Couriers push a 7 kg cargo box onto two rails under a drone, and this piece on the right rail's tail end must catch the box's runner when it is offered up to 5 mm low or 6 mm high, or 6 mm to either side. Depths are below the flat belly, widths from the mid-plane: below a 2 mm top flange that reaches in to 112 mm, the rail spans 128 to 146 mm and ends 19.5 mm down, its slot lies 12.3 to 16 mm down, and above that is a channel 2 to 8.5 mm down, closed outside by a 2 mm web with 3.4 mm holes 8 and 20 mm from the rail's end, 5.25 mm down. The runner's 2 mm flange reaches 141 mm, narrowing to 132.5 mm at its nose, and its web hangs down at 122 to 124 mm. The left rail carries this mouth's mirror image; 60 of each are needed a year.

The runner must find a 3.7 mm slot by feel, and must not enter the channel above it. Ramps on several sides and a plug at the back make this a printed piece, in PA12.

The mouth is 40 mm long. At its tip the opening is 21 mm high, from 1 to 22 mm below the belly. The lower ramp rises to the slot's floor. The upper ramp runs down from the belly and closes off the channel, so the slot is the only way in.

The outer wall is 3.8 mm thick and flares by 2.8 mm over the last 10 mm. The inner corner is cut back by 4 mm there, which lets the runner's web pass when the box is offered off-centre. Offered 6 mm inward, the runner's nose stands at 126.5 mm and misses this mouth's ramps at first. The left mouth's cut-back corner then meets the other runner's web and, 10 mm in, has brought the box back to 4 mm off-centre, which puts the nose at 128.5 mm, over the ramp.

A tongue 24 mm long and 6.2 mm high plugs into the rail's channel. Two 2.3 mm pilot holes in it take tapping screws through the rail's web.

The part in CadQuery (millimetres):

```python
"""Right rail mouth. A funnel on the rail's tail end. Its upper ramp runs down from the belly and shuts the channel above the slot, so the slot is the only way in.
x = 0 is the rail's end, with the tail toward +x; y = 0 is the mid-plane; the flat belly lies at z = BELLY, with +z up."""

import cadquery as cq

BELLY = 327
BOX = (470, 312, 252)
BOX_Z = 45
BOX_TOP = BOX_Z + BOX[2]
RUNNER_T = 2
RUNNER_H = 16
RAIL_LIP = 128
RAIL_OUT = 146
RAIL_T = 2
RAIL_GAP = 3.7
RAIL_SLOT = BOX_TOP + RUNNER_H - RUNNER_T
GLIDE_T = 1.5
GLIDE_PLAY = 0.3
RAIL_SEAT, RAIL_RIB, RAIL_WEB = RAIL_SLOT - GLIDE_T, RAIL_SLOT + RAIL_GAP + GLIDE_T + GLIDE_PLAY, RAIL_OUT - RAIL_T
MOUTH_L, MOUTH_DROP, MOUTH_FLARE, MOUTH_TONGUE, MOUTH_SCREWS = 40, 6, (10, 4), (24, 11), (-20, -8)
LATCH_Z = (RAIL_SEAT + RAIL_RIB) / 2
LATCH_SCREW_Z = (RAIL_RIB + BELLY) / 2 - LATCH_Z

low, high, wall, flare = RAIL_SLOT - MOUTH_DROP, RAIL_SLOT + RAIL_GAP, RAIL_T + GLIDE_T + GLIDE_PLAY, MOUTH_L - MOUTH_FLARE[0]
sole = [(0, RAIL_SEAT - RAIL_T), (flare - 6, low - 1), (MOUTH_L, low - 1)]
roof = [(MOUTH_L, BELLY), (0, BELLY)]

ramps = (
    cq.Workplane("XZ", origin=(0, RAIL_OUT, 0))
    .polyline([*sole, (MOUTH_L, low), (flare, low + 1), (2, RAIL_SLOT), (0, RAIL_SLOT - 1)]).close()
    .polyline([(0, high + 1), (2, high), (MOUTH_L, BELLY - 1), *roof]).close()
    .extrude(RAIL_OUT - RAIL_LIP)
)
web = cq.Workplane("XZ", origin=(0, RAIL_OUT, 0)).polyline(sole + roof).close().extrude(wall)
web_flare = (
    cq.Workplane("XY", origin=(0, 0, low + 1))
    .polyline([(flare, RAIL_OUT - wall), (MOUTH_L, RAIL_OUT - wall), (MOUTH_L, RAIL_OUT - 1)]).close()
    .extrude(high + MOUTH_DROP - low)
)
lip_flare = (
    cq.Workplane("XY")
    .polyline([(flare, RAIL_LIP), (MOUTH_L, RAIL_LIP), (MOUTH_L, RAIL_LIP + MOUTH_FLARE[1])]).close()
    .extrude(BELLY)
)
tongue = (
    cq.Workplane("XY", origin=(-MOUTH_TONGUE[0], RAIL_WEB - MOUTH_TONGUE[1], LATCH_Z + LATCH_SCREW_Z))
    .box(*MOUTH_TONGUE, BELLY - RAIL_RIB - 2 * RAIL_T - GLIDE_PLAY, centered=(False, False, True))
    .faces("<X").edges().chamfer(0.8)
)
screws = (
    cq.Workplane("XZ", origin=(0, RAIL_WEB, LATCH_Z + LATCH_SCREW_Z))
    .pushPoints([(x, 0) for x in MOUTH_SCREWS])
    .circle(1.15)
    .extrude(MOUTH_TONGUE[1])
)

result = ramps.union(web).cut(web_flare).cut(lip_flare).union(tongue).cut(screws)
```
